The lift of a SCARA arm works by turning a ball screw nut, and this pulley turns it: 54 teeth, 3 mm pitch, 3GT profile, at up to 3,300 rpm and 1.5 N m.

It bolts under the nut. From the nut's lower face, the belt, 9 mm wide, runs between 2.2 and 11.2 mm below. Another pulley turns 13.2 mm below. The nut offers a 24 mm pilot bore 2.5 deep and four M4 threads, 8 deep, on a 31 circle at 45°. The 20 mm shaft slides and turns through the middle. The belt is guided at the motor. Build rate: 3,000 a year.

Only 13.2 mm separates the nut from the next pulley, so nothing may stand out below. The pulley is 12 mm high, which covers the belt with 0.8 mm to spare at the lower edge and leaves a 1.2 mm gap.

The screws' heads are 4 mm high and must vanish too. A dish 42 mm across leaves a 6 mm web, and M4 x 12 screws then get 6 mm of thread and end 2 mm inside the rim.

A spigot of 23.96 mm, 2 deep, centres it in the nut, because at this speed clearance holes alone would let it run out. The 21 mm bore clears the shaft by 0.5 all round. It is turned from drawn toothed 6061 bar, so the teeth need no cutting, and the light metal keeps down the inertia that the motor must spin up.

CAD program (CadQuery, mm):

```python
"""Screw nut pulley, drawn upside down: z = 0 is the nut's lower face, and +z points down, away from the nut."""

import math
import cadquery as cq

FIT = 0.04  # the spigot under its bore, in diameter
LEAD_IN = 0.5
CLEAR = {3: 3.4, 4: 4.5, 5: 5.5, 6: 6.6, 8: 9, 10: 10.5}


def polar(radius, angle):
    return radius * math.cos(math.radians(angle)), radius * math.sin(math.radians(angle))


NUT_PILOT = 24
SCREW_NUT_PCD = 31
BELT_PITCH = 3
BELT_CORD = 0.38
TOOTH_H = 1.14
TOOTH_R = 0.85
GROOVE_PLAY, GROOVE_LIP = 0.02, 0.4
LIFT_TEETH = 54


def pitch_r(teeth):
    return teeth * BELT_PITCH / math.tau


def tip_r(teeth):
    return pitch_r(teeth) - BELT_CORD


PULLEY_BORE, PULLEY_SPIGOT, PULLEY_WEB, PULLEY_DISH, LIFT_PULLEY_H = 21, 2, 6, 42, 12


def toothed(teeth):
    """A pulley's outline: round 3GT grooves with rounded lips."""
    tip, groove, step = tip_r(teeth), TOOTH_R + GROOVE_PLAY, 360 / teeth
    middle, lip = tip - TOOTH_H + TOOTH_R, tip - GROOVE_LIP
    angle = math.degrees(math.acos((middle**2 + lip**2 - (groove + GROOVE_LIP) ** 2) / (2 * middle * lip)))
    centre, land = cq.Vector(*polar(lip, angle)), cq.Vector(*polar(tip, angle))
    flank = centre + (cq.Vector(middle, 0) - centre).normalized() * GROOVE_LIP
    crown = centre + (flank + land - centre * 2).normalized() * GROOVE_LIP
    flank_r, flank_a = flank.Length, math.degrees(math.atan2(flank.y, flank.x))
    crown_r, crown_a = crown.Length, math.degrees(math.atan2(crown.y, crown.x))

    outline = cq.Workplane("XY").moveTo(*polar(tip, -angle))
    for k in range(teeth):
        a = k * step
        outline = (
            outline.threePointArc(polar(crown_r, a - crown_a), polar(flank_r, a - flank_a))
            .threePointArc(polar(middle - groove, a), polar(flank_r, a + flank_a))
            .threePointArc(polar(crown_r, a + crown_a), polar(tip, a + angle))
            .threePointArc(polar(tip, a + step / 2), polar(tip, a + step - angle))
        )
    return outline.close()


pcd = SCREW_NUT_PCD

spigot = (
    cq.Workplane("XY")
    .circle((NUT_PILOT - FIT) / 2)
    .extrude(-PULLEY_SPIGOT)
    .faces("<Z")
    .edges()
    .chamfer(LEAD_IN)
)

result = (
    toothed(LIFT_TEETH)
    .extrude(LIFT_PULLEY_H)
    .union(spigot)
    .faces(">Z")
    .workplane(origin=(0, 0, 0))
    .hole(PULLEY_DISH, LIFT_PULLEY_H - PULLEY_WEB)
    .faces(">Z")
    .workplane(origin=(0, 0, 0))
    .hole(PULLEY_BORE)
    .faces(">Z")
    .workplane(origin=(0, 0, 0))
    .polarArray(pcd / 2, 45, 360, 4)
    .hole(CLEAR[4])
)
```
